Outer shell of a pool robot's swivelling head; it floods with water. Datum: head axis, z 0 at the shell's lower seam, y away from the nozzle.

- Seam: radius 76.5, with a snout 48 mm wide at y −88.5.
- Four 2.9 mm screws come from below at radius 69, 42° either side of ±x.
- The part below carries three ribs that centre the shell from within, at 90°, 210° and 330° from +x, out to radius 73.9 and up to z 4.5. It also has the lower half of a bumper under the nose, 4 mm proud and 38 mm wide.
- A sealed housing stands inside: brim radius 63 with six ears to radius 71.5, up to z 8. Its tower comes out on top, 55 mm wide, y −44 to 48 at z 118 and to y 57 at z 81. A 1.6 mm rib on its nose, at x 0, reaches out to y 59.8 and up to z 79, and keys into the shell.
- Two water sensors with 3.8 mm heads, on 6.4 mm bosses of the housing, at (±12.7, −50.8), z 99.7, must touch the pool's water.
- A vane swings past the right side. The low edge of its sweep runs from z 19 at y −44 over z 35 at y −27 to z 41 at y −10, and fully lifted the vane leans forward to y 22: above that edge, above z 19 behind it and above z 41 ahead of it, keep within x 46.
- An adult's hand must be able to grip and lift the head: 60 N.
- Sun and chlorine; 50,000 a year.

Because the shell floods, depth puts no load on it; hands do. ABS with a 2.4 mm wall is enough, in a UV-stabilised grade for pool water: plain ABS turns brittle in the sun. Four 3 mm vents in the skirt let air out as the robot sinks, and slots along the seam drain it.

For the hand, two scoops are sunk into the flanks, about 62 mm apart at finger height, under overhanging brows. The 60 N then pass to four screw bosses at 15 N each, with 7.5 mm of screw in each.

The top opening follows the housing's tower with about 1 mm of gap at the back and round the nose; along the sides, the slots behind the brows widen it to about 6 mm. Two caps, 10 mm across, cover the sensors' bosses, and 4.4 mm holes in them leave the heads open to the water.

The upper half of a bumper stands 4 mm proud of the nose, 38 mm wide. It is cored to keep the section thin. Two slides form the scoops; the core draws downward.

CAD program (FreeCAD, mm):

```python
"""Head shell. The seam lies at z 153 here, where the brief has z 0."""

import math
import FreeCAD as App
import Part
from FreeCAD import Vector

WALL = 2.4
RIB = 1.4
BLEND = 2
DRAFT, FINE = 1.0, 0.6  # of walls; of ribs, bosses and bores
LARGE_PILOT = 2.3
LARGE_BOSS = 6.6
VENT = 3  # holes that let the air out as the robot sinks
SHELL_Z = 153
SKIRT_R = 76.5
SNOUT = [(24, -88.5, 2), (40, -60, 0)]
BULLET = [(SKIRT_R, 150, 0), (75.6, 178, 90), (53, 275, 0)]  # radius, z of the nose
SKIRT_TOP, SKIRT_TILT, SKIRT_BLEND = [(105, 153, 0), (36, 177, 0)], 1.8, 15
ROOF = [(-92, 154.5, 0), (-66.5, 193, 110), (-55.5, 272, 0)]  # y, z of the face over the nozzle
ROOF_RECESS, ROOF_HOLE = (11.8, 161.5), (0, -81.5, 13, 7)
BROW = [(75, 226, 0), (8, 261.5, 170), (-38, 267.3, 0), (-39.5, 264.3, 0), (-48.5, 263.5, 6), (-62, 247.5, 0)]  # y, z of the shell's top
FLANK = [  # sections of the tower: z, then points (x, y) from the nozzle to the nose
    (152, [(19, -100), (32, -77), (50, -51), (66, -25), (80, 9), (71, 47), (44, 86)]),
    (164, [(18, -96.5), (29.5, -74.5), (44.5, -50), (55, -26), (60, 7), (50, 45), (27, 84)]),
    (176, [(16, -91.5), (27.5, -71), (41.5, -49), (49, -27), (49, 5.5), (38, 43), (18, 82)]),
    (190, [(14, -85.5), (26, -66.5), (39, -48), (45, -27), (43.5, 4.5), (32.5, 41), (14, 80)]),
    (208, [(11.5, -79), (24, -61), (36, -45.5), (42, -27), (40, 4), (29, 40), (11.5, 77)]),
    (228, [(9.5, -74), (22, -57.5), (33.5, -43.5), (39, -27), (36.5, 3), (26, 38), (9.5, 74)]),
    (250, [(8.5, -71), (21, -55.5), (32, -42.5), (36.5, -27), (33.5, 2), (23.5, 37), (8, 71)]),
    (272, [(8, -69), (20, -54.5), (31, -41.5), (35, -27), (31, 2), (21, 36), (7, 69)]),
]
SCOOP, SCOOP_TURN = [(29.8, 275, 0), (31, 236, 18), (52, 213, 0)], 1.8  # x, z of the finger scoops
SCOOP_BROW = [(40, 228, 0), (5, 252, 110), (-37, 261, 0)]
SLOT = [(20, -34.5, 0), (32.2, -34.5, 1.5), (32.6, -16, 120), (24.4, 27, 1.5), (15, 27, 0)]  # behind each brow
OPENING = [(12, -45.2, 50), (28.4, -37.8, 2), (25.6, 0, 150), (22.8, 26, 1), (19.6, 26.5, 1), (9.6, 58.2, 2)]
WELLS, WELLS_Z = [(1.2, -48.8, 0.8), (12, -47.6, 30), (26, -43.6, 1), (17, -54.5, 8), (14.5, -68, 0), (1.2, -68, 0)], 247
SKIRT_VENT = (62.5, 29)
BUMPER = (4, 19, 3.8)  # proud, half its width, high at its face
BUMPER_SWEEP, BUMPER_DRAIN_X = {1: (7.5, 14), -1: (5.5, 10)}, 14  # above and below the seam: its knee, its end
PLATE_SCREWS = [(69, a) for a in (42, 138, 222, 318)]  # radius, angle
ELECTRODE = (12.7, -50.8)
ELECTRODE_Z = 252.7
ELECTRODE_HEAD = (3.8, 3.3)
ELECTRODE_BOSS, ELECTRODE_CAP = 6.4, (10, 254.4)  # the housing's boss; the shell's cap over it: across, z


def slope(degrees):
    return math.tan(math.radians(degrees))


def polar(r, degrees):
    return r * math.cos(math.radians(degrees)), r * math.sin(math.radians(degrees))


def both(half):
    """The corners of a right half, and their mirror image."""
    return [*half, *[(-x, *rest) for x, *rest in reversed(half)]]


def sides(*spots):
    """Each spot, right and left."""
    return [(s * x, y) for x, y in spots for s in (1, -1)]


def oblong(x0, x1, y0, y1, r=0):
    (x0, x1), (y0, y1) = sorted((x0, x1)), sorted((y0, y1))
    return [(x0, y0, r), (x1, y0, r), (x1, y1, r), (x0, y1, r)]


def moved_in(corners, inset):
    """The corners after each side has moved inward: inset is one size, or one for the side after each corner."""
    count = len(corners)
    insets = inset if isinstance(inset, list) else [inset] * count
    points = [Vector(*c[:2]) for c in corners]
    hand = math.copysign(1, sum(points[k - 1].cross(points[k]).z for k in range(count)))
    ways = [(points[(k + 1) % count] - points[k]).normalize() for k in range(count)]
    out = []
    for k, point in enumerate(points):
        turn = ways[k - 1].cross(ways[k]).z * hand
        point = point + (ways[k] * insets[k - 1] - ways[k - 1] * insets[k]) * (1 / turn)
        r = corners[k][2] and max(corners[k][2] - math.copysign(1, turn) * min(insets[k - 1], insets[k], key=abs), 0.4)
        out.append((point.x, point.y, r))
    return out


def rounded(points, radii):
    """Lines and arcs round a closed row of points in space."""
    ends = []
    for k, (point, r) in enumerate(zip(points, radii)):
        back, on = (points[k - 1] - point).normalize(), (points[(k + 1) % len(points)] - point).normalize()
        half = back.getAngle(on) / 2
        ends.append((point + back * (r / math.tan(half)), point + (back + on).normalize() * (r / math.sin(half) - r), point + on * (r / math.tan(half))))
    edges = []
    for k, r in enumerate(radii):
        edges += [Part.Arc(*ends[k]).toShape()] if r else []
        edges.append(Part.LineSegment(ends[k][2], ends[(k + 1) % len(ends)][0]).toShape())
    return edges


def outline(corners, place, inset=0):
    """The edges round the corners; place gives the point in space for each pair of coordinates."""
    corners = moved_in(corners, inset)
    return rounded([place(x, y) for x, y, _ in corners], [r for *_, r in corners])


def closed(low, high):
    """The solid between two rings of edges, ruled from one to the other."""
    faces = [Part.Face(Part.Wire(low)), Part.Face(Part.Wire(high))]
    for a, b in zip(low, high):
        if isinstance(a.Curve, Part.Line):
            a0, a1 = [v.Point for v in a.Vertexes]
            b0, b1 = [v.Point for v in b.Vertexes]
            faces.append(Part.Face(Part.makePolygon([a0, a1, b1, b0, a0])))
        else:
            faces.append(Part.makeLoft([Part.Wire([a]), Part.Wire([b])], False, True).Faces[0])
    skin = Part.makeCompound(faces)
    skin.sewShape()
    return Part.makeSolid(skin.Shells[0])


def drafted(corners, z0, z1, draft=FINE, inset=0):
    """An outline at z0, extruded to z1 and narrowing by the draft."""
    square = inset / math.cos(math.radians(draft))
    return closed(outline(corners, lambda x, y: Vector(x, y, z0), square),
                  outline(corners, lambda x, y: Vector(x, y, z1), square + abs(z1 - z0) * slope(draft)))


def across(corners, inset=0, x0=-220, x1=220):
    """A side view (y, z), extruded along x."""
    return Part.Face(Part.Wire(outline(corners, lambda y, z: Vector(x0, y, z), inset))).extrude(Vector(x1 - x0, 0, 0))


def along(corners, inset=0, y0=-220, y1=220):
    """An end view (x, z), extruded along y."""
    return Part.Face(Part.Wire(outline(corners, lambda x, z: Vector(x, y0, z), inset))).extrude(Vector(0, y1 - y0, 0))


def drilled(spots, d, z0, z1):
    return [Part.makeCylinder(d / 2, z1 - z0, Vector(*spot, z0)) for spot in spots]


def turned(corners, z0, z1, inset=0):
    """A contour (radius, z) that is closed to the z axis at z0 and z1, revolved. Its seam is at the back."""
    ring = [(0, z0, 0), *corners, (0, z1, 0)]
    edges = outline(ring, lambda r, z: Vector(0, -r, z), [0, *[inset] * (len(corners) - 1), 0, 0])
    return Part.Face(Part.Wire(edges)).revolve(Vector(0, 0, 0), Vector(0, 0, 1), 360)


def peg(spot, d, z0, z1, draft=FINE, seam=0):
    """A boss or a cored hole of diameter d at z0, narrowing toward z1. The seam of its face is at an angle."""
    high = abs(z1 - z0)
    radii = [d / 2, d / 2 - high * slope(draft)]
    if z1 < z0:
        radii.reverse()
    return spun(Part.makeCone(*radii, high, Vector(*spot, min(z0, z1))), seam, spot)


def rib(a, b, z0, z1, t=RIB, draft=FINE):
    """A rib from a to b that is t thick at its edge z1 and thicker toward its root z0."""
    a, b = Vector(*a), Vector(*b)
    side = (b - a).normalize().cross(Vector(0, 0, t / 2))
    return drafted([(p.x, p.y, 0) for p in (a + side, b + side, b - side, a - side)], z1, z0, -draft)


def creases(body, keep):
    """The sharp edges of a body whose middles pass a test."""
    sharp = []
    for edge in body.Edges:
        middle = edge.valueAt(edge.getParameterByLength(edge.Length / 2))
        if not keep(middle):
            continue
        faces = [face for face in body.Faces if any(edge.isSame(e) for e in face.Edges)]
        if len(faces) == 2:
            normals = [face.normalAt(*face.Surface.parameter(middle)) for face in faces]
            if math.degrees(normals[0].getAngle(normals[1])) > 4:
                sharp.append(edge)
    return sharp


def spun(shape, degrees, spot=(0, 0)):
    return shape.rotated(Vector(*spot, 0), Vector(0, 0, 1), degrees)


def pair(*shapes):
    """The shapes and their mirror images."""
    # mirror() misplaces a shape that has a Placement of its own; a compound round it has none
    return [*shapes, *Part.makeCompound(list(shapes)).mirror(Vector(0, 0, 0), Vector(1, 0, 0)).Solids]


def spline(points, parameters):
    curve = Part.BSplineCurve()
    curve.interpolate(Points=points, Parameters=parameters)
    return curve.toShape()


def flank(wall):
    """The head's tower, lofted through its sections."""
    wires = []
    for k, (z, spots) in enumerate(FLANK):
        (z0, below), (z1, above) = FLANK[max(k - 1, 0)], FLANK[min(k + 1, len(FLANK) - 1)]
        points = []
        for i, spot in enumerate(spots):
            way = Vector(*spots[min(i + 1, len(spots) - 1)]) - Vector(*spots[max(i - 1, 0)])
            out = way.cross(Vector(0, 0, 1)).normalize()
            lean = (Vector(*above[i]) - Vector(*below[i])).dot(out) / (z1 - z0)
            points.append(Vector(*spot, z) - out * (wall * math.hypot(1, lean)))
        left = [Vector(-p.x, p.y, z) for p in reversed(points)]
        wires.append(Part.Wire([
            spline(points, [0.0, 1.0, 2.0, 3.0, 4.3, 5.8, 7.4]),
            Part.LineSegment(points[-1], left[0]).toShape(),
            spline(left, [0.0, 1.6, 3.1, 4.4, 5.4, 6.4, 7.4]),
            Part.LineSegment(left[-1], points[0]).toShape(),
        ]))
    return Part.makeLoft(wires, True, False, False, 8)


def scoop(wall=0):
    """The right finger scoop, open upward."""
    body = along([*SCOOP, (70, SCOOP[-1][1], 0), (70, SCOOP[0][1], 0)], -wall, -70, 45)
    return spun(body, SCOOP_TURN, (30, -38))


def under_brow():
    y = SCOOP_BROW[-1][0]
    side = across([(40, 190, 0), *SCOOP_BROW, (y + 0.4, 280, 0), (-80, 280, 0), (-80, 190, 0)], 0, 0, 140)
    return side.rotated(Vector(30, 0, 255), Vector(0, -1, 0), 2)


def roof_recess(wall):
    half, z = ROOF_RECESS
    back = across([(-77, z, 0), (-66.2, 186, 60), (-64.2, 230, 0), (-100, 230, 0), (-100, z, 0)], -wall)
    return back.common(drafted(oblong(-half, half, -105, -50), 150, 235, -FINE, -wall))


def shell_body(wall=0):
    z0 = SHELL_Z - (0.5 if wall else 0)
    skirt = turned([(SKIRT_TOP[0][0], 140, 0), *SKIRT_TOP], 140, SKIRT_TOP[-1][1] - wall, wall)
    body = flank(wall).fuse(skirt.rotated(Vector(0, 0, 165), Vector(-1, 0, 0), SKIRT_TILT))
    if not wall:
        body = body.makeFillet(SKIRT_BLEND, creases(body, lambda p: 160 < p.z < 180 and abs(p.x) > 45))
    body = body.common(turned(BULLET, 150, 275, wall).fuse(drafted(both([*SNOUT, (44, -20, 0)]), z0, 275, FINE, wall)))
    if not wall:
        body = body.makeFillet(BLEND, creases(body, lambda p: 155 < p.z < 270 and p.y > -50))
    body = body.cut(across([*ROOF, (-120, ROOF[-1][1], 0), (-120, ROOF[0][1], 0)], -wall))
    body = body.common(across([*BROW, (-110, 247.5, 0), (-110, z0 - wall, 0), (110, z0 - wall, 0), (110, 226, 0)], wall))
    body = body.cut(pair(scoop(wall) if wall else scoop().common(under_brow())))
    return body.cut([*pair(drafted(WELLS, WELLS_Z - 0.9 * wall, 275, -DRAFT, -0.9 * wall)), roof_recess(wall)])


def bumper(way):
    """The upper (1) or lower (-1) half of the bumper under the nose."""
    (out, half, face), (knee, end) = BUMPER, (SHELL_Z + way * z for z in BUMPER_SWEEP[way])
    side = [(SKIRT_R + out, SHELL_Z, 0), (SKIRT_R + out - 0.1, SHELL_Z + way * face, 0.6), (SKIRT_R + 0.4, knee, 5), (SKIRT_R - 1.5, end, 0)]
    return turned(side, SHELL_Z, end).common(drafted(oblong(-half, half, 60, 90), SHELL_Z, end + way * 4, DRAFT))


def bumper_rooms():
    """They core the bumper's upper half, and leave a web for the rib that centres the shell"""
    (out, half, _), top = BUMPER, SHELL_Z + BUMPER_SWEEP[1][0]
    r = SKIRT_R + out - WALL
    room = turned([(r, SHELL_Z - 1, 0), (r - 0.1, SHELL_Z + 2.5, 0), (SKIRT_R - WALL - 1, top, 0)], SHELL_Z - 1, top)
    return pair(room.common(drafted(oblong(RIB, half - WALL, 60, 90), SHELL_Z - 1, top + 1, DRAFT)))


def shell_top(drop):
    return across([*BROW, (-62, 200, 0), (75, 200, 0)], drop)


def brow_slots():
    """Behind each brow; over the scoop it is open right through."""
    slot = drafted(SLOT, 240, 275, -FINE)
    sill = across([(40, 190, 0), *SCOOP_BROW, (-60, 261, 0), (-60, 190, 0)], 3)
    through = drafted(oblong(0, 50, -50, 0), 240, 275, -FINE).cut(sill)
    return pair(slot.cut(shell_top(3.5).cut(through)))


def nose_notch():
    return drafted(oblong(-1.4, 1.4, 55, 75), 226, 245, -FINE)


def electrode_rooms():
    """Under the shell's two caps, for the housing's bosses."""
    return [peg(spot, ELECTRODE_BOSS + 0.7, ELECTRODE_Z + 0.3, WELLS_Z - 4, -FINE) for spot in sides(ELECTRODE)]


screws = [polar(*spot) for spot in PLATE_SCREWS]
x, y, wide, long = ROOF_HOLE

shell = shell_body().fuse([bumper(1), *[peg(spot, *ELECTRODE_CAP, WELLS_Z - 1, -DRAFT, 90) for spot in sides(ELECTRODE)]])
shell = shell.cut([shell_body(WALL), *electrode_rooms(), *bumper_rooms()])

# each boss has its seam under its rib
inside = [peg(spot, LARGE_BOSS, SHELL_Z, 170, -FINE, a).fuse(rib(spot, (spot[0] * 1.1, spot[1] * 1.1), 170, SHELL_Z, 3))
          for spot, (_, a) in zip(screws, PLATE_SCREWS)]
shell = shell.fuse(inside[0].fuse(inside[1:]).common(shell_body(WALL / 2))).removeSplitter()
shell = shell.cut([drafted(both(OPENING), 229, 275, 0).cut(shell_top(3.2)), nose_notch(), *brow_slots()])

holes = drilled(screws, LARGE_PILOT, SHELL_Z, SHELL_Z + 8.3) + drilled(sides(ELECTRODE), ELECTRODE_HEAD[0] + 0.6, ELECTRODE_Z, ELECTRODE_CAP[1])
holes += drilled(sides(SKIRT_VENT, (SKIRT_VENT[0], -SKIRT_VENT[1])), VENT, 158, 172)
holes.append(drafted(oblong(x - wide / 2, x + wide / 2, y - long / 2, y + long / 2, 3), 156, 166, 0))
holes += [spun(drafted(oblong(72, 82, -2.5, 2.5), SHELL_Z - 1, SHELL_Z + 1.5, 0), a) for a in (25, 155, 205, 335)]  # drains
holes += pair(drafted(oblong(BUMPER_DRAIN_X - 2, BUMPER_DRAIN_X + 2, 72, 85), SHELL_Z - 1, SHELL_Z + 1.5, 0))
holes += pair(drafted(oblong(10, 14, -92, -84), SHELL_Z - 1, SHELL_Z + 1.5, 0))

result = shell.cut(holes)
Part.show(result)
```
